Between a rover's battery and its metal tray something soft is needed, to spread the weight and keep grit and jolts from wearing the plastic case. Two a year.

From the battery's middle, seen from above:
- The battery's base is 128 × 252 mm, and it weighs 4.9 kg.
- The tray's flat floor ends 124 mm ahead and behind, and 64 mm outboard. There its bends begin.
- Four bolt heads stand on the floor, 10.5 mm wide and 3.3 mm high. They are 48 mm inboard and 44 mm outboard, each 85 mm ahead and behind. The battery must not rest on them.

Jolts reach three times the battery's weight. The tray gets wet, and summer heat is strong.

The bolt heads set the thickness: 4 mm clears their 3.3 mm by 0.7 mm. The pressure is low. Even in a jolt, 144 N on about 30,000 mm² is 5 kPa, so solid rubber hardly sinks and the gap stays. Soft foam could let the case down on to the heads.

I choose EPDM because it stands water, heat and ozone. The pad is laser-cut from sheet, which needs no mould or knife for two pieces.

It measures 126 × 244 mm. That supports nearly the whole base, yet stops 2 mm short of the tray's end bends and 1 mm short of the outer one, so its edges lie flat. Four 13 mm holes leave 1.25 mm round each bolt head. The corners have a 4 mm radius.

The model, in CadQuery:

```python
"""Battery pad. x points outboard; the origin is on its underside, 8 mm inboard of the battery's middle."""

import cadquery as cq

SIDES = (1, -1)  # the tray's two ends, along y
SHEET = 3
TRAY_Y = 334
CROSS_PITCH = 170
BATTERY = (128, 252, 165)
BATTERY_AT = (136, TRAY_Y)
TRAY_X = (50, 206)
TRAY_L = BATTERY[1] + 2 * (SHEET + 1)
PAD_T = 4
TRAY_BOLTS_X = (88, 180)
TRAY_MID = sum(TRAY_X) / 2
TRAY_HOLES = [(x - TRAY_MID, s * CROSS_PITCH / 2) for x in TRAY_BOLTS_X for s in SIDES]

pad = (
    cq.Workplane("XY")
    .box(BATTERY[0] - 2, TRAY_L - 16, PAD_T, centered=(True, True, False))
    .edges("|Z")
    .fillet(4)
    .translate((BATTERY_AT[0] - TRAY_MID, 0, 0))
)
holes = cq.Workplane("XY").pushPoints(TRAY_HOLES).circle(6.5).extrude(PAD_T)

result = pad.cut(holes)
```
